Two hot air valves in a dryer are carried from behind by steel posts, each valve at four points. The part is the spacer at each point. It holds the valve and keeps its heat out of the post.

- Datum: the valve's flat steel back plate, up to 270 °C.
- Post: its face is parallel to the plate, 40 mm behind it.
- Post holes are 11 mm, so that the valve can be shifted by 1.5 mm any way to line up with its ducts.
- An M8 bolt comes through the post and stands 19 mm out of its face toward the valve.
- Lagging 20 mm thick covers the plate round the spacer.
- Load on one spacer, estimated from the valve's weight and its cylinder's pull: 1 kN of tension and 0.4 kN sideways.
- Quantity: 200 a year.

Strength and heat pull in opposite directions here: a thick spacer is stiff but conducts more. Stainless 304 eases this, as it conducts about a third as well as mild steel. With 220 K along it, one spacer passes about 16 × 0.000314 × 220 ÷ 0.040 = 28 W.

It is a 20 mm round bar, faced to 40 mm and tapped on the lathe. One end is welded to the back plate, the other takes the bolt.

The diameter comes from the post's 11 mm hole. Centred, the end face bears on a ring 4.5 mm wide; shifted by 1.5 mm, it still has 3 mm at the narrowest place.

The M8 thread is 22 mm deep, so the bolt's 19 mm cannot bottom before it clamps. Solid bar remains at the welded end.

The sideways load bends that end with 400 × 40 ÷ 785 = 20 MPa, and the pull adds 3 MPa.

CAD program (build123d, mm):

```python
"""Stand boss."""

from build123d import *

STAND_BOSS_D = 20
STAND_BOSS_L = 40
STAND_THREAD = 22
G14 = 13.16
G12 = 20.96
PITCH = {5: 0.8, 6: 1, 8: 1.25, 10: 1.5, 12: 1.75, G14: 1.337, G12: 1.814}
TAP_ROOM = 4
CUT = Mode.SUBTRACT


def boss(d, z0, z1, points=((0, 0),), mode=Mode.ADD):
    with Locations(*[(x, y, (z0 + z1) / 2) for x, y in points]):
        Cylinder(d / 2, abs(z1 - z0), mode=mode)


def bore(d, z0, z1, points=((0, 0),)):
    boss(d, z0, z1, points, CUT)


def blind_thread(d, pitch, depth):
    """Tapped downward from z = 0."""
    bore(d, -depth, 0)
    bore(d - pitch, -depth - TAP_ROOM * pitch, 0)


with BuildPart() as spacer:
    boss(STAND_BOSS_D, 0, STAND_BOSS_L)
    with Locations((0, 0, STAND_BOSS_L)):
        blind_thread(8, PITCH[8], STAND_THREAD)

result = spacer.part
```
